Between a 120 mm square steel column and the first joint of a control desk's arm lies this part, which is welded to the column and passes on up to 5 kN m from any direction. The joint's base is 240 x 140 mm and sits on it over a 5 mm sheet hood. It has M12 threads 95 mm to the left and right and 45 mm to the front and back of the centre, and its screws go in from below. Three leads, up to 12 mm thick, pass up the middle. Flat covers at front and back lie 70 mm from the centre and are screwed on 60 mm either side of the middle, 10 mm above the part's underside. The hood is 260 mm wide inside. Yearly need: 12.

A flat plate is enough, cut from S355 so that it welds well to the column. It is 240 x 140 mm, like the joint's base, and 20 mm thick.

The thickness comes from the screws, which sit 35 mm outside the column's walls. In the worst direction one screw carries 5 kN m x √(1/0.18² + 1/0.38²) = 31 kN. On a strip 70 mm wide that gives 31,000 x 35 / (70 x 20² / 6) = 233 MPa, against a yield of 345 at this thickness.

Being outside the column also leaves the M12 heads free for a key from below. A 60 mm hole in the middle passes the leads.

The covers need no brackets: their M6 threads go straight into the plate's long edges, 16 mm deep, with 7 mm of steel above and below.

The model, in CadQuery:

```python
"""Column cap."""

import cadquery as cq

BOTH = (-1, 1)
CLEAR = {5: 5.5, 6: 6.6, 8: 9, 10: 11, 12: 13.5, 14: 15.5, 16: 17.5, 20: 22}  # ISO 273 medium holes
POST_D = 140
COLUMN_CAP = 20
CAP_W = 240
POST_BOLTS, POST_SCREWS = [(x * 95, y * 45) for x in BOTH for y in BOTH], (-60, 60)


def make_column_cap():
    """Carries the first swivel"""
    part = (
        cq.Workplane("XY")
        .box(CAP_W, POST_D, COLUMN_CAP, centered=(True, True, False))
        .faces(">Z")
        .workplane(origin=(0, 0, COLUMN_CAP))
        .hole(60)
        .pushPoints(POST_BOLTS)
        .hole(CLEAR[12])
    )
    # A tapped hole is drawn at its thread's diameter.
    for side in BOTH:
        screws = (
            cq.Workplane("XZ", origin=(0, side * POST_D / 2, COLUMN_CAP / 2))
            .pushPoints([(x, 0) for x in POST_SCREWS])
            .circle(6 / 2)
            .extrude(side * 16)
        )
        part = part.cut(screws)
    return part


result = make_column_cap()
```
